- Covers one end of a battery of four 18650 cells, between its metal links and the outer plastic film.
- Cells: 18.4 mm diameter, side by side at 18.7 mm pitch, making an end face of 74.5 x 18.4 mm. Datum is its centre.
- Links: flat, 8 mm high, at mid-height of the face. One end has a single link, 65.1 mm long and centred; the other has two of 27.7 mm, centred 18.7 mm to either side. Tabs 5 mm wide, one to a link, run upward over the top edge to 10.6 mm above the datum, then 9 mm inward along the pack's top.
- Film: shrinks tight round the pack; its inside edge at the end is rounded by 0.6 mm.
- Up to 8.4 V between links. Link edges may be sharp from cutting.
- At most 0.5 mm of thickness.
- Each pack has two ends: 400 a year.

The danger is a cut metal edge working through thin film, so the sheet must resist piercing and cover the links with a wide margin. I choose card in the form of self-adhesive fish paper, 0.3 mm thick, laser cut.

The shape is a slot of 73.1 x 17 mm, following the round outer cells, with three tongues on its upper edge. The slot passes the longest link by 4 mm at each end and by 4.5 mm above and below.

The height comes from the film. Its 0.6 mm rounding leaves 17.2 mm of flat on an 18.4 mm end, so 17 mm lies flat without creasing into the corner.

The tabs run up past the slot's edge: it stops 8.5 mm above the centre and they rise to 10.6 mm, so a plain slot would leave their cut edges against bare film there and along the top. The tongues cover them, round the bend and 1.5 mm past their ends. Each is 8 mm wide, 1.5 mm more than the tab on either side, and they stand 9.35 mm apart: the middle one for the tab of the single link, the outer two for those of the pair. They are cut flat with the sheet and folded over as it is stuck on, so the paper is a single layer of 0.3 mm everywhere.

At the end with two links, the pack's thick leads leave the protection board between the tabs, so the middle tongue is snipped off there before the sheet goes on. At the other end all three stay. The red lead crosses one outer tongue, and I ask the wiring's designer to lead it 1 mm higher there.

The outline is the same left and right, so one shape fits both ends, with its tongues up.

CAD program (CadQuery, mm):

```python
"""End insulator."""

import math
import cadquery as cq

PITCH = 2.54


def row(centre, count, angle=0, pitch=PITCH):
    """Evenly spaced places about a centre, along x or turned by angle."""
    steps = [(k - (count - 1) / 2) * pitch for k in range(count)]
    return [(centre[0] + s * math.cos(math.radians(angle)), centre[1] + s * math.sin(math.radians(angle))) for s in steps]


CELL_PITCH = 18.7  # takes the thickest cells, of 18.6
CELL_YS = [y for _, y in row((0, 0), 4, 90, CELL_PITCH)]  # four deep
PAPER_T = 0.3
END_PAPER_H = 17
TAB_TOP, TAB_ROUND, TAB_REACH = 10.6, 0.8, 9  # the links' tabs: height above the centre, outside of their bend, and length inward
TONGUE_W, TONGUE_MORE = 8, 1.5  # how far a tongue runs past its tab's end
TONGUES = row((0, 0), 3, pitch=CELL_PITCH / 2)  # the middle one is snipped off at the end with two links
BEND_Y, OUTER = TAB_TOP - TAB_ROUND, TAB_ROUND + PAPER_T
TONGUE_END = PAPER_T + TAB_REACH + TONGUE_MORE

paper = cq.Workplane("XY").slot2D(2 * CELL_YS[-1] + END_PAPER_H, END_PAPER_H).extrude(PAPER_T)
for x, _ in TONGUES:  # each is folded over a tab
    tongue = (
        cq.Workplane("YZ", origin=(x, 0, 0))
        .moveTo(0, 0)
        .lineTo(BEND_Y, 0)
        .tangentArcPoint((TAB_TOP + PAPER_T, OUTER), relative=False)
        .lineTo(TAB_TOP + PAPER_T, TONGUE_END)
        .lineTo(TAB_TOP, TONGUE_END)
        .lineTo(TAB_TOP, OUTER)
        .tangentArcPoint((BEND_Y, PAPER_T), relative=False)
        .lineTo(0, PAPER_T)
        .close()
        .extrude(TONGUE_W / 2, both=True)
    )
    paper = paper.union(tongue)

result = paper
```
